On this grader axle each wheel's knuckle leans on a pin between two cheek plates at the beam's end. A cylinder normally limits the lean to 17°. When a mechanic takes out the linkage with the axle jacked up, something must catch the knuckle at 18° if its top swings inward. Allow 2 kN.

Take the lean pin as datum. The knuckle's inner edge is a flat, 38 mm wide, 24 mm inboard of the pin when upright and reaching 212 mm up. Round the pin it has a radius of 56 mm. The cheeks' inner faces are 23.3 mm behind and 53.3 mm in front of the knuckle's centre plane. The front cheek's top edge is level, 72 mm up; the rear one is about 105 mm up here. Water must drain from the beam beneath the stop. We need 600 a year.

I close the gap between the cheeks with one upright plate. It catches the knuckle and also ties the cheeks together. S355 of 25.4 mm is far more than 2 kN needs, but it is stock plate and gives the welds a solid edge. It is plasma cut and welded to both cheeks.

The plate is 137 mm high. With its outer face 70 mm inboard of the pin, its top edge meets the knuckle's flat at 18°, and it clears the 56 mm radius by 14 mm.

The stop catches an inward swing only. With the linkage out and the axle jacked up, the wheel's weight acts outboard of the pin and pulls the knuckle's top outward, where this plate can't hold it. The wheel must be propped or slung before the linkage is unpinned. I ask the writer of the service manual to put this as a warning ahead of the step that draws the first pin.

Between the cheeks it is 76.6 mm wide. Above 72 mm it steps forward by 17 mm and rests on the front cheek's top edge, which sets its height for welding. The lower edge ends level with the pin, so the beam stays open beneath it and drains.

The model, in CadQuery:

```python
"""Lean stop. x runs forward from the knuckle's centre plane, y up from the lean pin's level, z from the middle of the plate's thickness."""

import cadquery as cq

T25 = 25.4
T38 = 38.1
THRUST_T = 3
PACK_T, FLOAT = 1.21, 0.06  # washer and shims between the knuckle and each 3 mm bush flange; play left in all
THRUST = THRUST_T + PACK_T
KNUCKLE_BOSS_L = 30
FORK = T38 + 2 * THRUST + FLOAT  # gap between the cheeks, without the 30 mm boss on the knuckle's front
FRONT_X = FORK / 2 + KNUCKLE_BOSS_L
CHEEKS_X = (-FORK / 2, FRONT_X)  # their inner faces
BRACE_TOP = (142, 72)
STOP_Z, STOP_HEAD_X = 137, 70

(rear, front), seat = CHEEKS_X, BRACE_TOP[1]
stop = (
    cq.Workplane("XY")
    .polyline([(rear, 0), (front, 0), (front, seat), (STOP_HEAD_X, seat), (STOP_HEAD_X, STOP_Z), (rear, STOP_Z)])
    .close()
    .extrude(T25 / 2, both=True)
)

result = stop
```
